At the robot's rear, something must steady each end of the sprocket axle and keep the track on the teeth. Datum: axle centre and the track's middle plane.

- A beam ends 51.5 mm out, its tenon (16 by 8 by 2 mm) centred 43.5 mm from the axle toward the spine, with two M3 threaded inserts 8 mm apart.
- The axle takes a 696 bearing (15 mm outside, 5 mm wide) from 51.5 to 56.5 mm out, loaded with up to 19 N. The axle's end stands at 60 mm.
- Seated links reach radius 37 there, and 51 mm out, with 0.35 mm of side play each way on the teeth and 0.3 mm more at a joint. A joint pin may reach 48.75 mm.
- Links arrive up to 2.5 mm off their seats. Beyond 36 degrees above or below the axle's level they must be free to leave.
- The tread runs at radius 50. The robot scrapes along walls.

The same part should fit both sides. Dry use, four a year.

The arm is symmetrical about the axle's level, so one print fits left and right. A bar 12 mm wide and 6.5 mm thick runs from the tenon to a 23 mm boss. With 19 N at the axle, 35.5 mm from the tenon's edge, it sees about 5 MPa where the tenon's pocket begins, comfortable for PETG. A pocket over the tenon sets the angle, and two M3 screws hold it.

The bearing presses into a reamed 14.95 mm seat against a shoulder. Because the bearing centres the arm, the lip can run close: radius 37.6, 0.6 mm outside the links. It reaches in to 49.2 mm, past the links' edges but short of the joint pin. It spans 36 degrees each way, and over the last 18 it flares by 4 mm to gather a slack link.

Three tapered spokes carry the rim, whose inner face is relieved by 0.5 mm for side play. The middle spoke continues as an 8 mm wide stub to radius 50 and fends off walls. It prints on its outer face, lip up.

The model, in CadQuery:

```python
"""Rear arm. The axle is the origin, x points away from the spine and z outward.

Chain forms are the links' edges that sit on the sprocket; the master pin is the joint pin that stands out furthest.
"""

import math
import cadquery as cq


def sin(degrees):
    return math.sin(math.radians(degrees))


def cos(degrees):
    return math.cos(math.radians(degrees))


def polar(radius, degrees):
    return radius * cos(degrees), radius * sin(degrees)


PLAY = 0.3
LEAD_IN = 0.4
M3_CLEAR = 3.4
LINK_Y = 46
CHAIN_W = 3.2
BEAM_X, WING_TENON_H, INSERT_STEP = (-51.5, -35.5), 8, 8
BEAM_MID, BEAM_L = sum(BEAM_X) / 2, BEAM_X[1] - BEAM_X[0]
BEARING_W = 5
BEARING_SEAT = 14.95
BEARING_WINDOW = 13
ARM_Y, ARM_T, ARM_W, ARM_HUB_D, ARM_TAIL = 51.5, 6.5, 12, 23, 2
RIM_R, LIP_R, LIP_TIP = 40, 37.6, 1.8
LIP_Y, RIM_RELIEF = LINK_Y + CHAIN_W, 0.5  # with the track's side play taken up, the master pin passes the lip and the chain forms pass the rim
LIP_FLARE, LIP_FLARE_ANGLE = 4, 18  # both ends of a lip lead a slack link in
SPOKE_ROOT, SPOKE_TIP, SPOKE_T = 2, 13, 4
LIP_END = 36  # degrees above and below the axle's level; beyond them a link is free to leave
REAR_RIM, REAR_SPOKES = (-56, 56), (-46, 0, 46)
STUB_R, STUB_W, STUB_END = 50, 8, 2  # the rear arm's middle spoke runs on across the track's edge, and fends it off walls
REAR_LIP = (-LIP_END, LIP_END)
TENON_L = 2


def retainer_lip(angles, inside, height):
    """A lip: an arc round the chain forms, flared at both ends. inside is the radius and the flare of its inner edge."""
    held = (angles[0] + LIP_FLARE_ANGLE, angles[1] - LIP_FLARE_ANGLE)
    edges, mouths = [], []
    for radius, flare in (inside, (RIM_R, LIP_R + LIP_FLARE + LIP_TIP - RIM_R)):
        arc = [cq.Vector(polar(radius, a)) for a in (held[0], sum(held) / 2, held[1])]
        edges.append(cq.Edge.makeThreePointArc(*arc))
        mouths.append([cq.Vector(polar(radius + flare, a)) for a in angles])
        for root, mouth, way in zip(held, mouths[-1], (-90, 90)):
            edges.append(
                cq.Edge.makeTangentArc(cq.Vector(polar(radius, root)), cq.Vector(polar(1, root + way)), mouth)
            )
    for inner, outer in zip(*mouths):
        edges.append(cq.Edge.makeLine(inner, outer))
    return (
        cq.Workplane("XY")
        .add(cq.Wire.assembleEdges(edges))
        .toPending()
        .extrude(height)
        .edges("|Z")
        .filter(lambda e: math.hypot(e.Center().x, e.Center().y) > LIP_R + LIP_FLARE + LIP_TIP / 2)
        .fillet(LIP_TIP / 2)
    )


def retainer_arm(rim, spokes, lip):
    """Steadies the axle's end in a bearing, which centres its lip; that keeps the chain forms on the sprocket. z = 0 is its inner face."""
    spoke = (
        cq.Workplane("XY", origin=(0, 0, ARM_T - SPOKE_T))
        .polyline([(0, -SPOKE_ROOT / 2), (RIM_R, -SPOKE_TIP / 2), (RIM_R, SPOKE_TIP / 2), (0, SPOKE_ROOT / 2)])
        .close()
        .extrude(SPOKE_T)
        .intersect(cq.Workplane("XY").circle((RIM_R + LIP_R) / 2).extrude(ARM_T))
    )
    rim_ring = (
        cq.Workplane("XY", origin=(0, 0, RIM_RELIEF))
        .moveTo(*polar(LIP_R, rim[0]))
        .threePointArc(polar(LIP_R, sum(rim) / 2), polar(LIP_R, rim[1]))
        .lineTo(*polar(RIM_R, rim[1]))
        .threePointArc(polar(RIM_R, sum(rim) / 2), polar(RIM_R, rim[0]))
        .close()
        .extrude(ARM_T - RIM_RELIEF)
    )
    outer_lip = retainer_lip(lip, ((LIP_R + RIM_R) / 2 + PLAY, 0), ARM_T - RIM_RELIEF)
    inner_lip = retainer_lip(lip, (LIP_R, LIP_FLARE), -(ARM_Y + RIM_RELIEF - LIP_Y))
    bar_l = ARM_TAIL - BEAM_X[0]
    arm = (
        cq.Workplane("XY")
        .box(bar_l, ARM_W, ARM_T, centered=(False, True, False))
        .translate((-bar_l, 0, 0))
        .edges("|Z and <X")
        .fillet(ARM_TAIL)
        .union(cq.Workplane("XY").circle(ARM_HUB_D / 2).extrude(ARM_T))
        .edges("|Z")
        .filter(lambda e: -ARM_HUB_D / 2 < e.Center().x < 0)
        .fillet(ARM_W)
    )
    for angle in spokes:
        arm = arm.union(spoke.rotate((0, 0, 0), (0, 0, 1), angle))
    arm = (
        arm.union(rim_ring)
        .union(outer_lip.translate((0, 0, RIM_RELIEF)))
        .union(inner_lip.translate((0, 0, RIM_RELIEF)))
    )
    # Seat of the 696 bearing, with a shoulder for its outer ring
    arm = arm.copyWorkplane(cq.Workplane("YX")).cskHole(
        BEARING_SEAT, BEARING_SEAT + 2 * LEAD_IN, 90, depth=BEARING_W
    )
    window = cq.Workplane("XY").circle(BEARING_WINDOW / 2).extrude(ARM_T)
    tenon = (
        cq.Workplane("XY", origin=(BEAM_MID, 0, 0))
        .box(BEAM_L + PLAY, WING_TENON_H + PLAY, TENON_L, centered=(True, True, False))
    )
    screws = (
        cq.Workplane("XY", origin=(BEAM_MID, 0, 0))
        .pushPoints([(-INSERT_STEP / 2, 0), (INSERT_STEP / 2, 0)])
        .circle(M3_CLEAR / 2)
        .extrude(ARM_T)
    )
    return arm.cut(window).cut(tenon).cut(screws)


stub = (
    cq.Workplane("XY", origin=(LIP_R, 0, 0))
    .box(STUB_R - LIP_R, STUB_W, ARM_T, centered=(False, True, False))
    .edges("|Z and >X")
    .fillet(STUB_END)
)

result = retainer_arm(REAR_RIM, REAR_SPOKES, REAR_LIP).union(stub)
```
